- Front member of a drone's rectangular centre frame. It ties the left and right corners together.
- Datum: its middle. At each end it lies between two corner plates, in channels 10.2 mm wide whose floors are 10 mm apart. The plates begin 68 mm from the middle.
- One vertical M3 bolt at each end, 81 mm from the middle.
- The side members' axes cross its line 100 mm from the middle, but the members end 6 mm short of it.
- At full throttle the arms bend it upward at both ends with 9.2 N m, constant between the corners.
- Signal leads are tied along its underside, 48 mm either side of the middle.
- Two a year, made without special tools.

The channels settle the outside at 10 mm square, which leaves wall, length and alloy. In 6063-T6 with a 1 mm wall the section modulus is 98 mm³, so 9.2 N m gives 94 MPa against a yield of about 170 MPa. Solid bar would be nearly three times as heavy for strength that isn't needed.

Both bolt holes lie inside the corner plates, where the plates share the bending. The stretch between 68 mm left and right has no hole at all, and the leads are held by ties that go round the tube.

I saw it 186 mm long. That puts 12 mm of tube beyond each bolt and ends it 7 mm short of the corner, so a slightly long cut still touches no other tube. The two 3.2 mm holes are drilled through both walls in a jig, because their spacing sets the frame's width.

CAD program (build123d, mm):

```python
"""Front cross tube."""

from build123d import *

TUBE, TUBE_WALL = 10, 1
M3_HOLE = 3.2
HEAD_HOLE = 6
CROSS_BOLT = 81
TUBE_END = 12
SIDES = (-1, 1)


def tube(start, end, upright=(), across=(), head_upright=(), head_across=()):
    """Square tube with bolt holes along z and y; a head hole lets a screw's head in through the -z or -y wall."""
    with BuildPart() as part:
        with BuildSketch(Plane.YZ.offset(start)):
            Rectangle(TUBE, TUBE)
            Rectangle(TUBE - 2 * TUBE_WALL, TUBE - 2 * TUBE_WALL, mode=Mode.SUBTRACT)
        extrude(amount=end - start)
        for stations, heads, turn in ((upright, head_upright, (0, 0, 0)), (across, head_across, (-90, 0, 0))):
            for x in (*stations, *heads):
                with Locations(Location((x, 0, 0), turn)):
                    Cylinder(M3_HOLE / 2, TUBE, mode=Mode.SUBTRACT)
                    if x in heads:
                        Cylinder(HEAD_HOLE / 2, TUBE, align=(Align.CENTER, Align.CENTER, Align.MAX), mode=Mode.SUBTRACT)
    return part.part


def both(*distances):
    return [way * distance for distance in distances for way in SIDES]


result = tube(*both(CROSS_BOLT + TUBE_END), upright=both(CROSS_BOLT))
```
